- Side plate of a roller arm in a forklift's fork. Two plates, 80 mm apart, are welded to a cross web between them.
- Datum: the arm's pivot. Its bush needs a 23 mm seat, continued by a welded boss inside.
- Roller axle: 20 mm, 140 mm ahead of the pivot. The roller is 74 in diameter and pushes up with 7.4 kN per arm when the arm is level, and 7.9 at its steepest.
- Push rod pin: pressed into both plates, 15.9 mm hole, 37 mm from the pivot, 92° up from the line to the roller. It pushes with 28 kN, of which 17 falls on one plate.
- The arm swings 56°. At its highest, nearly level, the underside of the fork's top is 51 mm above the pivot and the floor 29 below.
- Wet floors now and then. 1,200 a year.

Height is the tight limit. The rod's pin sits 37 mm above the pivot, so an ear of 12.5 mm radius tops out just under 50 mm, about 2 mm below the underside of the fork's top. The other two ends have a 17 mm radius, which keeps them at least 12 mm off the floor. Straight tangents join the three.

The plate is 7.94 mm S355. The pressed pin bears 17,000 / (15.9 × 7.94) = 135 N/mm² in the ear. The hardest section runs through the pivot and the ear together. There 17 kN × 37 mm = 0.63 kN m gives roughly 270 N/mm², before counting the welded boss. Yield is 355, so this is no place for milder steel.

The outline is laser-cut. All three holes are reamed in line after welding, since weld shrinkage would otherwise put the pins out of line. Powder coat protects it.

The part in CadQuery (millimetres):

```python
"""Arm cheek."""

import math
import cadquery as cq

T8 = 7.94
PIN_PLAY = 0.05  # a pin in its bush or reamed hole
BUSH_OD = {16: 18, 20: 23, 22: 25, 25: 28}
ARM_L = 140
ARM_LEVER = 37
ARM_LEVER_ANGLE = -2
EYE_PIN = 16
EYE_PIN_SEAT = EYE_PIN - 2 * PIN_PLAY  # the pin is pressed into the cheeks


def polar(r, degrees, origin=(0, 0)):
    return origin[0] + r * math.cos(math.radians(degrees)), origin[1] + r * math.sin(math.radians(degrees))


def lobes(circles):
    """The outline stretched round circles (x, y, radius), listed anticlockwise."""
    pairs = list(zip(circles, circles[1:] + circles[:1]))
    normals = [math.degrees(math.atan2(b[1] - a[1], b[0] - a[0]) - math.acos((a[2] - b[2]) / math.dist(a[:2], b[:2]))) for a, b in pairs]
    shape = cq.Workplane("XY").moveTo(*polar(circles[0][2], normals[-1], circles[0]))
    for (a, b), before, normal in zip(pairs, normals[-1:] + normals, normals):
        middle = before + (normal - before) % 360 / 2
        shape = shape.threePointArc(polar(a[2], middle, a), polar(a[2], normal, a))
        if b is not circles[0]:
            shape = shape.lineTo(*polar(b[2], normal, b))
    return shape.close()


def flat_plate(outline, thickness, holes=()):
    """A plate on z = 0 with through holes (x, y, diameter)."""
    plate = outline.extrude(thickness)
    for x, y, d in holes:
        plate = plate.cut(cq.Workplane("XY").moveTo(x, y).circle(d / 2).extrude(thickness))
    return plate


ear = polar(ARM_LEVER, 90 - ARM_LEVER_ANGLE)

result = flat_plate(lobes([(0, 0, 17), (ARM_L, 0, 17), (*ear, 12.5)]), T8, [(0, 0, BUSH_OD[20]), (ARM_L, 0, 20), (*ear, EYE_PIN_SEAT)])
```
